The left thigh of a toy robot is closed on the body's side by this piece. Datum: hip axis; x back, y up, z inboard from the plane where the thigh's outer half meets it.

- Pelvis: flat side at z = 13. The thigh swings 12 degrees each way on its 4 mm steel axle at (0, 0). A fixed 3 mm pin at (-12, -8) crosses the thigh and must stop the swing.
- A link, 8 mm wide about z = 0 with a 6.2 mm eye, hangs on that pin.
- Crank: 4.2 mm square stem with 1 mm corners at (-4, 8), reaching in to z = 4.5. It turns with the thigh and takes a 2.2 mm screw from the outer half.
- Outer half: 4.56 mm sockets at (-2.5, -17) and (-4, 8). Through the lower one comes a 2.2 mm thread-forming screw, which reaches z = 4.2.
- Knee: 3 mm pin at (0, -45); the boot's 18 mm ear, centred at (-4, -45), faces it at z = 14.7.
- Two 0.9 mm leads with a 5.9 x 4.5 mm plug run from knee to pelvis, entering near (-3, -8).
- Load: a child may bend the leg sideways with 1370 N mm, which the axle takes; it ends at z = -5. 200,000 a year.

Most neighbours enter through the hip face, so that face carries most of the openings, and all of them draw along z. That keeps the mould free of side actions. The piece is injection moulded ABS with 1.8 mm walls.

The hip face lies at z = 12.6, clear of the pelvis by 0.4 mm. Only a round land of 7.2 mm stands 0.25 mm proud and takes side thrust. Its bore is 4.1 mm over a length of 2.5 mm, behind a 0.5 mm funnel. A leg bent sideways loads it with about 1370/16 = 86 N, or 9 MPa.

The fixed pin runs in a slot 3.4 mm wide on a 14.4 mm radius, and the slot's ends stop the thigh at 12 degrees. The crank's socket has 0.04 mm of room on each side, so little swing is lost there.

A 6.4 x 5 mm window passes the plug. Two pairs of pegs, 1.2 mm apart at their tips, keep the leads in place. At the knee a boss with a 3.1 mm bore ends 0.2 mm short of the boot's ear.

CAD program (CadQuery, mm):

```python
"""Left thigh inner. The hip axis, the brief's (0, 0), is at (4, 137) here. The piece is drawn toward +Z and mirrored at the end, so the brief's z runs along -Z in the result."""

import math
import cadquery as cq

INNER = 1
WALL = 1.8
RIB = 1.0
DRAFT, RIB_DRAFT, PIN_DRAFT, WINDOW_DRAFT, SKIN_DRAFT, SHUT_DRAFT = 1.2, 1.0, 0.7, 2.0, 2.0, 3.0
PLAY = 0.2  # between faces that run past each other
PIN_PLAY = 0.1
LEAD_IN = 0.5
ABOVE, BELOW = 40, -1  # heights that clear every half shell
PILOT_D = 1.8
CLEAR_D = 2.5
POST_D = 4.5
SPIGOT, WELL_FLOOR = 0.8, 1.5
PELVIS_X, PELVIS_WALL = 17, 2.7  # its sides carry the legs' two pins
LEG_X, HIP_Y, KNEE_Y, STRIDE = 30, 137, 92, 12
PIVOT_X, LINK_X, LINK_DROP = 4, -8, 8
HIP_PIN_D = 4
LINK_PIN_D = 3
HIP, KNEE = (PIVOT_X, HIP_Y), (PIVOT_X, KNEE_Y)
LINK_TOP = (LINK_X, HIP_Y - LINK_DROP)
LINK_EYE_D = 6.2
HIP_HUB_D = 7.2
HIP_HUB_Z = 5
HIP_LAND = 3
HIP_THRUST = 0.25
WIRE_WAY = (6.4, 5)
WIRE_WAY_AT = (1.4, 129.2)
WIRE_X, WIRE_CLIPS, WIRE_CLIP_Z = -0.6, (102, 112), 4.5
THIGH = [(88, -16.6, 10.2, 14.9, 16, 3.8), (97, -16.6, 10.6, 14.7, 16.4, 3.7), (115, -16.4, 11.8, 13.6, 16.3, 3.2), (132, -15, 12.5, 10.6, 16, 2.8),
         (142, -11.6, 11, 7.6, 14, 2.5), (148, -7.4, 7.5, 4.8, 10, 2.3), (150.8, -2.8, 2.8, 2.4, 4, 2.2)]
THIGH_HEM = [(-14.3, 91.8), (16, 90.4), (16, 160), (-22, 160), (-22, 103.4)]
HIP_FACE, HIP_RECESS = LEG_X - PELVIS_X - 0.4, [(-20, 121.2), (20, 125.4), (20, 160), (-20, 160)]
CRANK_AT = (0, 145)
THIGH_SCREWS = [(1.5, 120), CRANK_AT]  # the upper one also holds the crank
KNEE_D = 18
KNEE_GAP = 1.1
KNEE_FACE = (11.3, 14.7)
KNEE_PIN_D = 3
KNEE_BOSS_D = 7
KEY = 4.2
KEY_R = 1
KEY_FLOOR = 4.5
CRANK_X = PELVIS_X - PELVIS_WALL - PLAY


def tan(degrees):
    return math.tan(math.radians(degrees))


def polar(centre, radius, degrees):
    return centre[0] + radius * math.cos(math.radians(degrees)), centre[1] + radius * math.sin(math.radians(degrees))


def bearing(a, b):
    return math.degrees(math.atan2(b[1] - a[1], b[0] - a[0]))


def over(at, z):
    """The place of a piece that is turned upside down."""
    return cq.Location((*at, z), (0, 1, 0), 180)


def even(rows, count):
    """Rows at even steps, on smooth curves through the given ones."""
    steps = [math.hypot(b[0] - a[0], max(abs(v - u) for u, v in zip(a[1:4], b[1:4]))) for a, b in zip(rows, rows[1:])]
    rates = [[(v - u) / h for u, v in zip(a, b)] for a, b, h in zip(rows, rows[1:], steps)]
    inner = [[(p * k + q * h) / (h + k) for p, q in zip(a, b)] for a, b, h, k in zip(rates, rates[1:], steps, steps[1:])]
    slopes = [[2 * r - s for r, s in zip(rates[0], inner[0])], *inner, [2 * r - s for r, s in zip(rates[-1], inner[-1])]]
    out = []
    for i in range(count):
        s, k = i * sum(steps) / (count - 1), 0
        while k < len(steps) - 1 and s > steps[k]:
            s, k = s - steps[k], k + 1
        t, h = s / steps[k], steps[k]
        out.append([(1 + 2 * t) * (1 - t) ** 2 * a + t * (1 - t) ** 2 * h * p + t * t * (3 - 2 * t) * b + t * t * (t - 1) * h * q
                    for a, b, p, q in zip(rows[k], rows[k + 1], slopes[k], slopes[k + 1])])
    return out


def arch(y, x0, x1, depth, fullness, slope, spans=16, fine=600):
    """Evenly spaced points over one half section, and its two directions at the parting."""
    middle, half = (x0 + x1) / 2, (x1 - x0) / 2
    lean, curve = min(slope * depth, half / 2), []
    for k in range(fine + 1):
        c, s = math.cos(k * math.pi / fine), math.sin(k * math.pi / fine)
        r = (abs(c) ** fullness + abs(s) ** fullness) ** (-1 / fullness)
        curve.append(cq.Vector(middle + (half - lean * r * s) * r * c, y, depth * r * s))
    run = [0]
    for a, b in zip(curve, curve[1:]):
        run.append(run[-1] + (b - a).Length)
    points, i = [curve[0]], 0
    for k in range(1, spans):
        s = run[-1] * k / spans
        while run[i + 1] <= s:
            i += 1
        points.append(curve[i] + (curve[i + 1] - curve[i]) * ((s - run[i]) / (run[i + 1] - run[i])))
    return [*points, curve[-1]], [cq.Vector(-lean, 0, way * depth).normalized() for way in (1, -1)]


def body(rows, inset=0.0):
    """One half of a sculpted body, lofted through its rows and a little past the parting. inset moves its skin in, or out if negative."""
    count = 2 * len(rows)
    rows = even([(*r[:3], r[3 + INNER], r[5]) for r in rows], count)
    near = [(max(k - 1, 0), min(k + 1, count - 1)) for k in range(count)]
    steep = [min(math.hypot(1, max(abs(rows[b][i] - rows[a][i]) for i in (1, 2)) / (rows[b][0] - rows[a][0])), 4) for a, b in near]
    arches = [arch(*row, tan(SKIN_DRAFT) * s) for row, s in zip(rows, steep)]
    wires = []
    for k, (a, b) in enumerate(near):
        points, ways = arches[k]
        tangents = [ways[0], *(q - p for p, q in zip(points, points[2:])), ways[1]]
        points = [p - (v - u).cross(t).normalized() * inset for p, u, v, t in zip(points, arches[a][0], arches[b][0], tangents)]
        if k in (0, count - 1):
            level = sum(p.y for p in points) / len(points)
            points = [cq.Vector(p.x, level, p.z) for p in points]
        ways = [ways[0] * (points[1] - points[0]).Length, ways[1] * (points[-1] - points[-2]).Length]
        points = [points[0] - ways[0], *points, points[-1] + ways[1]]
        top = cq.Edge.makeSpline(points, tangents=ways, parameters=[float(i) for i in range(len(points))], scale=False)
        wires.append(cq.Wire.assembleEdges([top, cq.Edge.makeLine(points[-1], points[0])]))
    return cq.Solid.makeLoft(wires)


def box(x0, x1, y0, y1, radius=0):
    return [(x0, y0, radius), (x1, y0, radius), (x1, y1, radius), (x0, y1, radius)]


def outline(corners, inset=0.0, z=0.0):
    """The closed line through the corners, moved in by inset."""
    points, turns = [cq.Vector(c[0], c[1], z) for c in corners], []
    for k, corner in enumerate(corners):
        a, b = (points[k] - points[k - 1]).normalized(), (points[(k + 1) % len(points)] - points[k]).normalized()
        angle, inward = math.atan2(a.cross(b).z, a.dot(b)), cq.Vector(0, 0, 1).cross(a + b).normalized()
        tip = points[k] + inward * (inset / math.cos(angle / 2))
        if len(corner) > 2 and corner[2]:
            radius = max(corner[2] - math.copysign(1, angle) * inset, 0.1)
            leg, rise = radius * abs(math.tan(angle / 2)), math.copysign(radius / math.cos(angle / 2) - radius, angle)
            turns.append([tip - a * leg, tip + inward * rise, tip + b * leg])
        else:
            turns.append([tip])
    edges = []
    for turn, following in zip(turns, [*turns[1:], turns[0]]):
        edges += [cq.Edge.makeThreePointArc(*turn)] if len(turn) > 1 else []
        edges.append(cq.Edge.makeLine(turn[-1], following[0]))
    return cq.Wire.assembleEdges(edges)


def prism(corners, z0=BELOW, z1=ABOVE, inset=0.0, draft=DRAFT, true_at=None):
    """An outline raised from z0 to z1. It narrows upward by draft, and has its size at true_at (the parting, or z0 above it)."""
    true_at = max(z0, 0) if true_at is None else true_at
    return cq.Solid.makeLoft([outline(corners, inset + (z - true_at) * tan(draft), z) for z in (z0, z1)], True)


def rib(corners, z0=BELOW):
    """A rib inside a shell, from z0 to the wall."""
    return prism(corners, z0, draft=-RIB_DRAFT)


def cone(at, d, z0, z1=ABOVE, draft=-RIB_DRAFT):
    """A round boss or hole of diameter d at z0. It narrows upward by draft."""
    return cq.Solid.makeCone(d / 2, d / 2 - (z1 - z0) * tan(draft), z1 - z0, cq.Vector(*at, z0))


def bore(at, d, z0, z1=ABOVE):
    return cq.Solid.makeCylinder(d / 2, z1 - z0, cq.Vector(*at, z0))


def pilot(at, z0=BELOW, z1=ABOVE):
    """The cored hole that a screw forms its thread in."""
    return cone(at, PILOT_D, z0, z1, PIN_DRAFT)


def posts(places, z0=BELOW):
    return [cone(at, POST_D, z0).cut(pilot(at, z0)) for at in places]


def spigots(places):
    """The posts' tips, which locate the other half."""
    return [bore(at, POST_D - 0.1, -SPIGOT, 0.5).cut(pilot(at)) for at in places]


def pin_seat(at, d, mouth, depth, lead=LEAD_IN):
    """A bore down from the mouth, with a funnel there."""
    profile = [(0, 0.2), (d / 2 + lead, 0.2), (d / 2 + lead, 0), (d / 2, -lead), (d / 2, -depth), (0, -depth)]
    return cq.Workplane("XZ", origin=(*at, mouth)).polyline(profile).close().revolve(360, (0, 0, 0), (0, 1, 0))


def crank_key(z0, z1, inset=0.0):
    """The hip crank's square stem; z runs outward from its flange."""
    return prism(box(-KEY / 2, KEY / 2, -KEY / 2, KEY / 2, KEY_R), z0, z1, inset, PIN_DRAFT, LEG_X - HIP_FACE - CRANK_X)


def hip_recess(inset):
    return prism(HIP_RECESS, HIP_FACE - inset, 24, -inset, -3)


def thigh_form(inset=0.0):
    """Open at the bottom, and let in for the boot's ear and the pelvis."""
    hem = [(x, y - 2 * inset * (y < KNEE_Y)) for x, y in THIGH_HEM]
    return (
        cq.Workplane(obj=body(THIGH, inset))
        .intersect(prism([(hem[0][0] + 2 * inset * tan(33), hem[0][1]), *hem[1:]], -9, 24, inset, SHUT_DRAFT, 6))
        .cut(cone((0, KNEE_Y), KNEE_D + 2 * (KNEE_GAP + inset), KNEE_FACE[INNER] - PLAY - inset, draft=-3))
        .cut(hip_recess(inset))
    )


def thigh_half(inside):
    face = KNEE_FACE[INNER] - PLAY
    above_parting = cq.Workplane(origin=(0, 100, 0)).box(400, 600, 100, centered=(True, True, False))
    return (
        thigh_form()
        .intersect(above_parting)
        .cut(thigh_form(WALL).val().cut(*inside))
        .union(cone(KNEE, KNEE_BOSS_D - 0.3, 0, face))
        .cut(bore(KNEE, KNEE_PIN_D + PIN_PLAY, BELOW))
        .cut(cone(KNEE, KNEE_PIN_D + 1, BELOW, face - KNEE_PIN_D, DRAFT))
    )


def across_link(distance, length, z0):
    """A rib square to the line from the link's top to the hip, so far along it."""
    angle = bearing(LINK_TOP, HIP)
    place = cq.Location((*polar(LINK_TOP, distance, angle), 0), (0, 0, 1), angle)
    return rib(box(-RIB / 2, RIB / 2, -length / 2, length / 2), z0).moved(place)


def wire_clips():
    """Pairs of pegs, between which the motor's leads are laid."""
    return [cone((WIRE_X + way * 1.4, y), 1.6, WIRE_CLIP_Z) for y in WIRE_CLIPS for way in (1, -1)]


def link_slot():
    """A curved slot for the link pin, whose ends are the hip's stops."""
    radius, middle, half = math.dist(LINK_TOP, HIP), bearing(HIP, LINK_TOP), (LINK_PIN_D + 0.4) / 2
    reach = STRIDE - math.degrees(0.2 / radius)
    start, end = middle - reach, middle + reach
    return (
        cq.Workplane("XY", origin=(0, 0, HIP_FACE - 6))
        .moveTo(*polar(HIP, radius - half, start))
        .threePointArc(polar(HIP, radius - half, middle), polar(HIP, radius - half, end))
        .threePointArc(polar(polar(HIP, radius, end), half, end + 90), polar(HIP, radius + half, end))
        .threePointArc(polar(HIP, radius + half, middle), polar(HIP, radius + half, start))
        .threePointArc(polar(polar(HIP, radius, start), half, start - 90), polar(HIP, radius - half, start))
        .close()
        .extrude(12)
    )


def hip_windows():
    """The link's slot, the leads' way, the land that runs on the axle, and the crank's square socket."""
    (x, y), (wide, high) = WIRE_WAY_AT, WIRE_WAY
    return [link_slot(),
            prism(box(x - wide / 2, x + wide / 2, y - high / 2, y + high / 2, 0.6), HIP_FACE - 3, 20, draft=-WINDOW_DRAFT),
            pin_seat(HIP, HIP_PIN_D + PIN_PLAY, HIP_FACE + HIP_THRUST, HIP_LAND),
            crank_key(0, LEG_X - KEY_FLOOR - CRANK_X, -0.04).moved(over(CRANK_AT, LEG_X - CRANK_X))]


def thigh_inner():
    hubs = [cone(HIP, HIP_HUB_D, HIP_HUB_Z), cone(CRANK_AT, HIP_HUB_D, KEY_FLOOR - WELL_FLOOR)]
    rest = across_link((LINK_EYE_D + RIB) / 2 + 0.3, 3, 1)  # the link's eye lies on it, in line with the slot, until the pin is in
    part = thigh_half([*posts(THIGH_SCREWS), *hubs, rest, *wire_clips()])
    for boss in [*spigots(THIGH_SCREWS), bore(HIP, HIP_HUB_D, HIP_FACE - 1, HIP_FACE + HIP_THRUST)]:
        part = part.union(boss)
    for window in hip_windows():
        part = part.cut(window)
    behind = cone((0, 0), HIP_PIN_D + PIN_PLAY, 0, HIP_FACE - HIP_HUB_Z)
    part = part.cut(behind.moved(over(HIP, HIP_FACE + HIP_THRUST - HIP_LAND)))  # behind the land the bore has draft
    return part.cut(cone(CRANK_AT, CLEAR_D + 0.1, BELOW, KEY_FLOOR + 1, PIN_DRAFT))


result = thigh_inner().mirror("XY")
```
